A soft silicone nose pad has to be carried by a small holder at the end of a wire arm, on rimless eyeglasses.

- The arm is titanium grade 2 wire of 1.1 mm. It enters at the top, in the holder's own plane and along its length, and ends 0.4 mm past the middle of the holder's top edge.
- The pad is snapped in and out by hand, and will be moulded to suit the holder. It must not turn in it.
- The pad covers the holder on the nose side, so the holder stays within 13.5 mm long and 8.5 mm wide.
- The load is light: half of a 20 g pair, and the pressure of the nose.
- It lives in sweat and must not give off nickel.
- Two per pair, 60,000 a year.

A closed loop of wire lets the pad snap in from one side, with a groove round its waist. I use the arm's own 1.1 mm titanium grade 2: it welds cleanly, contains no nickel and keeps to one stock size.

The loop is a teardrop, since a pad could turn in a round one. Its centre line is 10.8 mm long and 6.2 mm wide, so it measures 11.9 x 7.3 mm over the wire. It is CNC bent as five arcs that run smoothly into each other: radius 3 at the top, 11 along the sides and 1.9 at the tip. The tightest inside radius is 1.35 mm, more than one wire diameter.

The loop stays open at the top by the width of the arm. Both its ends stop against the arm, so one laser weld closes the ring and fixes it at the same time.

The part in FreeCAD (millimetres):

```python
"""Pad ring."""

from math import asin, cos, degrees, radians, sin
import FreeCAD as App
import Part
from FreeCAD import Vector

WIRE_D = 1.1
LOOP_TOP_R, LOOP_SIDE_R, LOOP_TIP_R, LOOP_TOP = 3, 11, 1.9, 80
LOOP_GAP = degrees(asin(WIRE_D / 2 / LOOP_TOP_R))  # each end of the ring stops at the arm
LOOP_SIDE = 180 - LOOP_TOP - degrees(asin((LOOP_SIDE_R - LOOP_TOP_R) / (LOOP_SIDE_R - LOOP_TIP_R) * sin(radians(LOOP_TOP))))
LOOP_ARCS = [(LOOP_TOP_R, LOOP_TOP), (LOOP_SIDE_R, LOOP_SIDE), (LOOP_TIP_R, 2 * (180 - LOOP_TOP - LOOP_SIDE)),
             (LOOP_SIDE_R, LOOP_SIDE), (LOOP_TOP_R, LOOP_TOP)]


def loop_arcs(gap):
    return [(radius, angle - gap * (k in (0, len(LOOP_ARCS) - 1))) for k, (radius, angle) in enumerate(LOOP_ARCS)]


def arc_point(at, ahead, radius, angle):
    """The point reached from at, heading ahead degrees, after a clockwise arc."""
    a, b = radians(ahead), radians(ahead - angle)
    return Vector(at.x + radius * (sin(a) - sin(b)), at.y + radius * (cos(b) - cos(a)), 0)


def teardrop(gap):
    """The ring's centre line, short of its top by gap degrees at both ends."""
    at, ahead = arc_point(Vector(0, 0, 0), 0, LOOP_TOP_R, gap), -gap
    edges = []
    for radius, angle in loop_arcs(gap):
        middle, end = arc_point(at, ahead, radius, angle / 2), arc_point(at, ahead, radius, angle)
        edges.append(Part.Arc(at, middle, end).toShape())
        at, ahead = end, ahead - angle
    return Part.Wire(edges)


line = teardrop(LOOP_GAP)
start = arc_point(Vector(0, 0, 0), 0, LOOP_TOP_R, LOOP_GAP)
normal = Vector(cos(radians(LOOP_GAP)), -sin(radians(LOOP_GAP)), 0)
profile = Part.Wire(Part.Circle(start, normal, WIRE_D / 2).toShape())
ring = line.makePipeShell([profile], True, False)

result = ring
Part.show(result)
```
